Four of these move the legs of a walking toy: each is a gear that also works as a crank. That makes 200,000 a year. Distances run outward from the gearbox face.

- Driven, two directly and two through their axles, by a 20-tooth gear of module 1, 30 mm away, with teeth of full height from 13 to 15.5 mm; half its speed.
- Axle: cross-shaped, 6 mm over 2 mm ribs, ending at 19 mm. It is necked to 5.3 mm from 16.4 mm, with 6 mm spring barbs over the last millimetre.
- Crank pin: 10 mm from the axis, 3.9 mm in diameter, reaching in to 11 mm. Ribs at 15 mm make it 4.1 mm and must be gripped. The child may choose any quarter-turn position.
- A bearing of 9.4 mm ends at 10.8 mm; the leg begins at 20.4 mm.
- Stall: 18 N at the crank pin. The rim also rolls on the floor under up to 2.2 N.
- It should mesh at right angles in other models.

Forty teeth of module 1 give half speed and a 42 mm outside diameter. The gear fills 11 to 19 mm, clear of bearing and leg.

A solid ABS disc 8 mm thick would cool slowly and sink. So the outer face is closed, and the back is hollow behind a 1.5 mm rim. Eight ribs of 1.1 mm run from hub to rim and touch the four crank bosses on their way, which carries the pin's 18 N into the hub.

Four crank holes at 10 mm radius give the quarter-turn choice. Each is drafted from both faces and narrowest, 4 mm, half way through, exactly where the pin's ribs grip. Elsewhere the pin enters freely.

The cross bore ends in a lip for the axle's barbs, which stand in a 1 mm recess, flush with the face. The teeth round over toward that face for right-angle meshes.

CAD program (CadQuery, mm):

```python
"""Crank gear. z = 0 is its open back, 11 mm from the gearbox face; z runs outward."""

import math
import cadquery as cq

PITCH = 10                       # hole to hole
AXLE, AXLE_RIB = 6, 2            # cross axle of the building system
BARB = 0.35
BARB_AT = 1
NECK_D, NECK_L = AXLE - 2 * BARB, 2.6                    # the axle's end behind its barbs, which lies in a lip of the gear's bore
CRANK_HOLE = 4
PLAY = 0.2
KEY_PLAY = 0.06
CHAMFER = 0.4                    # lead-in of the bores
DRAFT = 0.6
MODULE = 1
GEAR_TEETH = 40
BACKLASH = 0.15
GEAR_W = 8
GEAR_WALL = 1.5
TOOTH_FROM, TOOTH_TO = 2, 4.5    # where the teeth have their full height; beyond it they round over for right-angle meshes
GEAR_PARTING, GEAR_WAIST = (TOOTH_FROM + TOOTH_TO) / 2, GEAR_W / 2
GEAR_FACE_R = 14.5
HUB_R, CRANK_BOSS_R, GEAR_RIB, GEAR_RIBS = 4.4, 3.7, 1.1, 8
CRANK = PITCH
CRANK_HOLES = [(CRANK, 0), (0, CRANK), (-CRANK, 0), (0, -CRANK)]

PITCH_R = MODULE * GEAR_TEETH / 2
ROOT_R, TIP_R = PITCH_R - 1.25 * MODULE, PITCH_R + MODULE


def turned(points):
    """Revolves a profile of (r, z) about z."""
    return cq.Workplane("XZ").polyline(points).close().revolve(360, (0, 0, 0), (0, 1, 0))


def lean(height, draft=DRAFT):
    return height * math.tan(math.radians(draft))


def crank_discs(radius, start, end, taper=DRAFT):
    """Discs at the crank holes that narrow from one level toward another."""
    return (
        cq.Workplane("XY", origin=(0, 0, start))
        .pushPoints(CRANK_HOLES)
        .circle(radius)
        .extrude(end - start, taper=taper)
    )


def cross(more, start, end, diameter=AXLE, taper=DRAFT):
    """The two bars of the cross axle's section, wider by some play, narrowing toward the end."""
    r, y = (diameter + more) / 2, (AXLE_RIB + more) / 2
    x = math.sqrt(r**2 - y**2)
    bar = (
        cq.Workplane("XY", origin=(0, 0, start))
        .moveTo(-x, -y)
        .lineTo(x, -y)
        .threePointArc((r, 0), (x, y))
        .lineTo(-x, y)
        .threePointArc((-r, 0), (-x, -y))
        .close()
        .extrude(end - start, taper=taper)
    )
    return bar.union(bar.rotate((0, 0, 0), (0, 0, 1), 90))


def cross_bore(start, end, diameter=AXLE):
    """A drafted socket in which a cross axle slides."""
    return cross(KEY_PLAY + 2 * lean(abs(end - start)), start, end, diameter)


def flank(radius):
    """Half the angle, in radians, that an involute tooth of 20 degrees spans at a radius."""
    pressure = math.radians(20)
    roll = math.acos(min(1, PITCH_R * math.cos(pressure) / radius))
    thick = MODULE * math.pi / 2 - BACKLASH
    return thick / 2 / PITCH_R + math.tan(pressure) - pressure - math.tan(roll) + roll


def half_tooth(inner, end):
    """One tooth along +x, carried inward to the radius inner, from the parting to a level."""
    start = max(PITCH_R * math.cos(math.radians(20)), ROOT_R)
    radii = (start, (start + TIP_R) / 2, TIP_R)
    angles = [flank(r) for r in radii]
    low, high = (
        [(r * math.cos(a), side * r * math.sin(a)) for r, a in zip((inner, *radii), (angles[0], *angles))]
        for side in (-1, 1)
    )
    return (
        cq.Workplane("XY", origin=(0, 0, GEAR_PARTING))
        .moveTo(*high[1])
        .lineTo(*high[0])
        .lineTo(*low[0])
        .lineTo(*low[1])
        .threePointArc(low[2], low[3])
        .lineTo(*high[3])
        .threePointArc(high[2], high[1])
        .close()
        .extrude(end - GEAR_PARTING, taper=DRAFT)
    )


def crowned_tooth(width, face):
    """A tooth that rounds over onto its gear's face."""
    crown = (
        cq.Workplane("XZ")
        .polyline([
            (face + 0.8, width), (face - 0.6, width), (face - 0.6, width - 0.6),
            (ROOT_R - 0.6, TOOTH_TO - 0.6), (ROOT_R - 0.6, 0), (ROOT_R + 0.3, 0),
            (TIP_R + 0.1, TOOTH_FROM), (TIP_R + 0.1, TOOTH_TO),
        ])
        .bezier([(TIP_R + 0.1, TOOTH_TO), (TIP_R - 1.8, width - 0.9), (face + 0.8, width)])
        .close()
        .revolve(360, (0, 0, 0), (0, 1, 0))
    )
    return half_tooth(face - 1, width).union(half_tooth(face - 1, 0)).intersect(crown)


def gear_dish(width, face):
    """Rim, face and hub of a gear, open at z = 0."""
    rim = ROOT_R - GEAR_WALL
    return turned([
        (0, width), (face, width), (ROOT_R - lean(TOOTH_TO - GEAR_PARTING), TOOTH_TO),
        (ROOT_R, GEAR_PARTING), (ROOT_R - lean(GEAR_PARTING), 0), (rim, 0),
        (rim - lean(TOOTH_TO), TOOTH_TO - 0.7), (face - 0.6, width - GEAR_WALL),
        (HUB_R, width - GEAR_WALL), (HUB_R - lean(width), 0), (0, 0),
    ])


def around(part, count, start=0):
    """Copies of a part, evenly turned about z."""
    shape = part.val()
    return cq.Workplane("XY").newObject(
        [shape.rotate(cq.Vector(0, 0, 0), cq.Vector(0, 0, 1), start + k * 360 / count) for k in range(count)]
    )


one = crowned_tooth(GEAR_W, GEAR_FACE_R)
rim = ROOT_R - GEAR_WALL / 2
rib = (
    cq.Workplane("XY", origin=(0, 0, GEAR_W - 1))
    .moveTo((HUB_R - 0.8 + rim) / 2, 0)
    .rect(rim - HUB_R + 0.8, GEAR_RIB)
    .extrude(1 - GEAR_W, taper=DRAFT)
    .intersect(turned([
        (0, 0), (rim, 0), (rim, TOOTH_TO - 0.4),
        (GEAR_FACE_R - 0.3, GEAR_W - GEAR_WALL / 2), (0, GEAR_W - GEAR_WALL / 2),
    ]))
)

gear = (
    gear_dish(GEAR_W, GEAR_FACE_R)
    .union(around(rib, GEAR_RIBS, 180 / GEAR_RIBS))
    .union(crank_discs(CRANK_BOSS_R, GEAR_W - 1, 0))
)
for face in (0, GEAR_W):
    gear = gear.cut(crank_discs(CRANK_HOLE / 2 + lean(GEAR_WAIST), face, GEAR_WAIST))
gear = gear.cut(crank_discs(CRANK_HOLE / 2 + CHAMFER, GEAR_W, GEAR_W - CHAMFER - 0.1, 45))

# a cross bore from z = 0, with a lead-in, and a lip that lies between the axle's shoulder and its barbs
gear = (
    gear.cut(cross_bore(0, GEAR_W - NECK_L))
    .cut(cross_bore(GEAR_W - BARB_AT, GEAR_W - NECK_L, NECK_D))
    .cut(cross(KEY_PLAY + 2 * CHAMFER, 0, CHAMFER + 0.1, taper=45))
    .cut(cross(PLAY, GEAR_W, GEAR_W - BARB_AT))
)

result = gear.union(around(one, GEAR_TEETH))
```
